This plate is the common base of a vacuum chamber and of the sliding door that must meet its seal square. In mm, x runs forward from the cabinet's rear and y from its middle.

- Lie on 40 wide rails: y ±168.5 inside the cabinet, y ±90 as far as x 620, and one across at x 640. The side covers are 377 apart.
- Locate the chamber by 6 mm pins at x 90 and 315, y 0. Its M6 feet are at x 88 and 292, y ±52. Hot, it grows 0.7 rearward from the front pin.
- Carry two guide rails, 12 wide, x 349 to 639, y ±90. The right one guides. 150 N may press on the door's grip at x 659.
- Carry four 20 mm posts at x 12 and 322, y ±178.5.
- Clear a hot 80 mm flange at x 190, y 0, and a cable arm 11 wide that travels between x 354 and 609 at y -57.
- Clear the mains inlet's boot, 32.6 wide at y 120, which reaches from the rear to x 32. Pass cables through two 28 mm bushes at x 58, y ±129.
- Take the door's M5 stops at x 644, y ±100, and M3 screws for its catch at x 340, y ±4, for its sensor at x 356 and 374, y 67.5, and for two heater terminals at x 124 and 272, y 137.
- Take M4 earth screws at x 48, y 50 and at x 200, y 168.5, and M4 screws for cable ties at x 175.5 and 285.5, y 155, at x 175.5 and 290.5, y -155, and at x 50.5, y 80.
- Make 30 a year.

Chamber and guide must keep their places relative to each other, so both are located on one plate. It is laser cut from 6 mm 6061-T6. Threads, countersinks and pin holes are then drilled in one jig, and the pin holes reamed to 5.98 and 2.98, before it is anodised. The pin holes and the seats of the two earth screws are masked from anodising, which would narrow the holes and insulate the seats.

Two pressed 6 mm pins locate the chamber. Two of 3 mm, at y 82.5, give the right guide rail a straight edge to lie against. The left rail has none, as it only follows.

The chamber's screws pass through slots of 8.5 x 6.6, which leave room for its 0.7 of growth.

At 6 thick, the plate hides the 3.7 deep heads of its twelve M6 countersunk screws and lets the M3 rail screws engage by 4.5. It need not be stiff under the door's load, because both guide rails lie directly over beams.

The 86 hole leaves 3 round the hot flange. A slot of 265 x 16 lets the cable arm travel. In front of the cabinet the plate narrows to the 220 across the beams.

CAD program (CadQuery, mm):

```python
"""Deck. Chamber and master rail are dowelled to one plate, so that the door meets its seal square."""

import itertools
import cadquery as cq

DEPTH = 381
WIDTH = 381
REACH = 279
T = 2  # thickness of the cabinet's covers
SIDE = WIDTH / 2 - T
PANEL_R = 3
COVER_R = 4
WINDOW_R = 6
TIGHT_SEAM = 0.3
HOT_GAP = 3
BIG, SMALL = 40, 20
POST_Y = SIDE - BIG / 2
BEAM_Y = 90
END_BEAM_X, END_BEAM_L = DEPTH + REACH - BIG / 2, 2 * BEAM_Y + BIG
DECK_T, DECK_END, MAINS_NOTCH = 6, DEPTH + REACH - 4, (72, 34)
UPPER_X, UPPER_Y = (T + SMALL / 2, 322), SIDE - SMALL / 2
CLEAR = {3: 3.4, 4: 4.5, 5: 5.5, 6: 6.6}
DECK_HOLE = 28
DOWEL_PRESS = 0.02
AXIS_X = 190
CHAMBER_FRONT = 146
SPOOL_D = 80
FOOT_SLOT_L = 8.5
CHAMBER_DOWEL = (6, 24)
CHAMBER_DOWEL_X = (125, -100)
STROKE = 247
DOOR_X = AXIS_X + CHAMBER_FRONT + STROKE
PLATE_T = 14
RAIL_Y = BEAM_Y
RAIL_L = 290
RAIL_W = 12
BLOCK_X = 622
BLOCK_L = 34.5
BLOCK_BODY_L = 22
RAIL_X = BLOCK_X + BLOCK_L / 2 - RAIL_L
RAIL_DOWEL = (3, 8)
BUFFER_D = 10
STOP_X, STOP_Y = BLOCK_X + (BLOCK_L + BUFFER_D) / 2, RAIL_Y + 10
CATCH_X = 340
CATCH_Y = 0
TOW_Y = -58
TOW_X = DOOR_X + PLATE_T
TOW_SLOT = (STROKE + 18, 16, 3)
SLOT_X, SLOT_Y = TOW_X + 6.5 - STROKE / 2, TOW_Y + 1
MAINS_Y = 120
MOUNT_SCREW_X = 10.5


def both(size, about=0):
    return about - size, about + size


def grid(*axes):
    """Every combination of the coordinates; each is a number or several."""
    return list(itertools.product(*[a if isinstance(a, (tuple, list)) else (a,) for a in axes]))


def row(count, pitch, about=0):
    return [about + (k - (count - 1) / 2) * pitch for k in range(count)]


def mirrored(half):
    """The corners of an outline that is symmetric about its first axis."""
    return half + [(x, -y) for x, y in reversed(half)]


DECK_SIDE_HOLES = grid((100, 280), both(POST_Y)) + grid((220, 394, 519), both(BEAM_Y))
DECK_END_HOLES = grid(END_BEAM_X, both(50))
DECK_MOUNTS, PANEL_EARTH = grid((165, 275), 155) + grid((165, 280), -155) + [(40, 80)], (200, POST_Y)
WALL_TERMINALS = grid((124, 272), 137)  # each takes the leads of the two wall heaters over it
DECK_CABLE_HOLES, DECK_POST_HOLES, DECK_EARTH = grid(58, both(129)), grid(UPPER_X, both(UPPER_Y)), (48, 50)
RAIL_HOLES = grid(row(12, 25, RAIL_L / 2), 0)
CATCH_HOLES = grid(0, both(4))
SENSOR_HOLES = grid(both(9), 0)
LOADER_SENSOR = BLOCK_X - STROKE - BLOCK_BODY_L / 2 + 1, RAIL_Y - 22.5  # the guide block's steel reaches its middle 1 before the door is shut
CHAMBER_FEET = grid(both(102), both(52))
DECK_THREADS = {
    3: [*grid([RAIL_X + x for x, _ in RAIL_HOLES], both(RAIL_Y)), *[(LOADER_SENSOR[0] + x, LOADER_SENSOR[1]) for x, _ in SENSOR_HOLES],
        *[(CATCH_X, CATCH_Y + y) for _, y in CATCH_HOLES], *WALL_TERMINALS],
    4: [DECK_EARTH, PANEL_EARTH, *[(x + MOUNT_SCREW_X, y) for x, y in DECK_MOUNTS]], 5: grid(STOP_X, both(STOP_Y))}
DECK_DOWELS = {CHAMBER_DOWEL: [(AXIS_X + x, 0) for x in CHAMBER_DOWEL_X],
               RAIL_DOWEL: grid(both(RAIL_L / 2 - 20, RAIL_X + RAIL_L / 2), RAIL_Y - (RAIL_W + RAIL_DOWEL[0]) / 2)}


def countersink(plate, face, d, at):
    """Holes for ISO 10642 heads."""
    return plate.faces(face).workplane(origin=(0, 0, 0)).pushPoints(at).cskHole(CLEAR[d], 2 * 1.12 * d, 90)


def slab(w, h, corner, x, y):
    return cq.Workplane("XY", origin=(x, y, 0)).rect(w, h).extrude(DECK_T).edges("|Z").fillet(corner)


half = [(T + TIGHT_SEAM, SIDE - TIGHT_SEAM), (DEPTH - T, SIDE - TIGHT_SEAM), (DEPTH - T, END_BEAM_L / 2),
        (DECK_END, END_BEAM_L / 2)]
deck = cq.Workplane("XY").polyline(mirrored(half)).close().extrude(DECK_T)
deck = deck.edges("|Z and >X").fillet(WINDOW_R)
deck = deck.edges("|Z").edges(
    cq.selectors.BoxSelector((DEPTH - T - 1, -END_BEAM_L / 2 - 1, 0), (DEPTH - T + 1, END_BEAM_L / 2 + 1, DECK_T))
).fillet(PANEL_R)

deck = deck.cut(slab(*MAINS_NOTCH, COVER_R, 0, MAINS_Y)).cut(slab(*TOW_SLOT, SLOT_X, SLOT_Y))
deck = countersink(deck, ">Z", 6, DECK_SIDE_HOLES + DECK_END_HOLES)
deck = countersink(deck, "<Z", 5, DECK_POST_HOLES)

deck = (
    deck.faces(">Z").workplane(origin=(0, 0, 0))
    .pushPoints([(AXIS_X, 0)]).hole(SPOOL_D + 2 * HOT_GAP)
    .pushPoints(DECK_CABLE_HOLES).hole(DECK_HOLE)
    # the hot chamber grows 0.7 over its feet
    .pushPoints([(AXIS_X + x, y) for x, y in CHAMBER_FEET]).slot2D(FOOT_SLOT_L, CLEAR[6]).cutBlind(-DECK_T)
)
for d, places in DECK_THREADS.items():
    deck = deck.pushPoints(places).hole(d)
for (d, _), places in DECK_DOWELS.items():
    deck = deck.pushPoints(places).hole(d - DOWEL_PRESS)

result = deck
```
